In a servo motor's holding brake, three of these keep a fixed plate at its distance from the magnet body, each round an M3 screw on a 30 mm radius. Between plate and body lie a friction disc of 4 mm and an armature of 3.8 mm, both varying a little from batch to batch, and the free gap left over must be 0.12 mm within 0.02. The armature slides along the spacers in slots 6.3 mm wide and leans on them with half of the brake's 4 N m, about 22 N each; friction dust and 120 °C are normal, and the yearly need is 60,000.

The length sets the brake's gap: 4 + 3.8 + 0.12 = 7.92 mm. No single length can hold the gap within 0.02 mm while disc and armature vary. The spacers are therefore ground on both ends in grades of 0.02 mm, and the fitter picks three of one grade to suit the measured parts.

A plain steel tube is enough. Sintering gives bore and outside to size at 60,000 a year, so only the ends need machining. The outside is 6.2 mm, which leaves 0.1 mm in the armature's slots: it slides freely, yet turns by only 0.1 / 30 rad, about 0.2°. The 3.2 mm bore clears the M3 screw and leaves a 1.5 mm wall to take its clamping force.

CAD program (CadQuery, mm):

```python
"""Brake spacer."""

import cadquery as cq

WALL_AT = 131
BRAKE_L = 22
BRAKE_AT = WALL_AT - BRAKE_L
AIR_GAP, ARMATURE_T = 0.12, 3.8  # spacers are graded to the measured disc and armature, which holds the gap within 0.02
DISC_T = 4
ARMATURE_AT = BRAKE_AT - AIR_GAP - ARMATURE_T
DISC_AT = ARMATURE_AT - DISC_T
SPACER_D = 6.2
SPACER_BORE = 3.2
SPACER_L = BRAKE_AT - DISC_AT

result = (
    cq.Workplane("XY")
    .circle(SPACER_D / 2)
    .circle(SPACER_BORE / 2)
    .extrude(SPACER_L)
)
```
